- Each finger of a parallel gripper is pushed by one of these; two a gripper, 600 a year.
- Datum: axis of the driving pinion, which has 18 teeth, module 0.7, 20° pressure angle, and meshes over 4.3 mm of width.
- Finger: a rebate 5 mm high locates the back of the piece 10.6 mm from the pinion axis. Two M2 screws enter from the back, 16.25 and 21.25 mm along from the axis with the fingers closed.
- Travel: 25 mm outward from closed.
- The gripper's housing backs the piece at the pinion, with 0.15 mm of play.
- Load: 30 N along the travel; 111 N if the drive stalls.
- Dry indoor running against nylon and brass.

The pinion's pitch radius is 6.3 mm, so a back at 10.6 mm leaves 4.3 mm behind the pitch line. Adding the 0.7 mm tooth tip gives a 5 mm bar, which also fills the rebate's height. Standard square bar does it.

The teeth must cover 25 mm of travel plus the length of mesh at each end. Seventeen gaps at 2.2 mm pitch span 35 mm, about 5 mm more at each end. The bar is 56 mm long, with its two M2 threads beyond the teeth.

A tooth is 1.58 mm high and 1.68 mm thick at its root. With the load at its tip, bending is about 6 x 30 x 1.58 / (4.3 x 1.68²) = 23 MPa, and 87 MPa at stall. 6061-T6 yields near 275 MPa; a nylon rack would not survive the stall.

The bar is sawn, its teeth are cut, and it is tapped. Tumbling removes burrs from the faces that rub dry.

The part in build123d (millimetres):

```python
"""Rack. Its pitch line is the x axis, and the pinion's axis is at x = 0, y = 6.3.

Drawn with the finger 17 mm out from closed (+x is outward), so the screw holes lie 17 mm further along than in the brief.
"""

import math
from build123d import *

OPENING = 34
CARRIAGE_L = 23.5
MODULE = 0.7
BACKLASH = 0.06
TOOTH_PITCH = MODULE * math.pi
RACK = 5
RACK_ENDS = (-15, 41)
RACK_GAPS = range(-6, 11)
RACK_SCREWS = (4.5, 9.5)
FINGER_Y = (OPENING + CARRIAGE_L) / 2
Y = Vector(0, 1, 0)
UNDER = (Align.CENTER, Align.CENTER, Align.MAX)
CUT = Mode.SUBTRACT


def facing(at, out, across=None):
    """A place on a face, with z pointing out of it."""
    return Plane(origin=at, x_dir=across, z_dir=out).location


def block(xs, ys, zs, mode=Mode.ADD):
    with Locations((sum(xs) / 2, sum(ys) / 2, sum(zs) / 2)):
        Box(abs(xs[1] - xs[0]), abs(ys[1] - ys[0]), abs(zs[1] - zs[0]), mode=mode)


def bore(places, d, depth, lead=0):
    with Locations(*places):
        Cylinder(d / 2, depth, align=UNDER, mode=CUT)
        if lead:
            Cone(d / 2, d / 2 + lead, lead, align=UNDER, mode=CUT)


def rack_holes():
    return [facing((FINGER_Y + y, MODULE - RACK, RACK / 2), -Y) for y in RACK_SCREWS]


half, slope = (TOOTH_PITCH / 2 + BACKLASH) / 2, math.tan(math.radians(20))
with BuildPart() as rack:
    block(RACK_ENDS, (MODULE - RACK, MODULE), (0, RACK))
    with BuildSketch():
        with Locations(*[(k * TOOTH_PITCH, 0) for k in RACK_GAPS]):
            Polygon(*[(s * (half + y * slope), y) for s, y in ((-1, -1.25 * MODULE), (1, -1.25 * MODULE), (1, MODULE), (-1, MODULE))], align=None)
    extrude(amount=RACK, mode=CUT)
    bore(rack_holes(), 2, RACK)  # tapped M2

result = rack.part
```
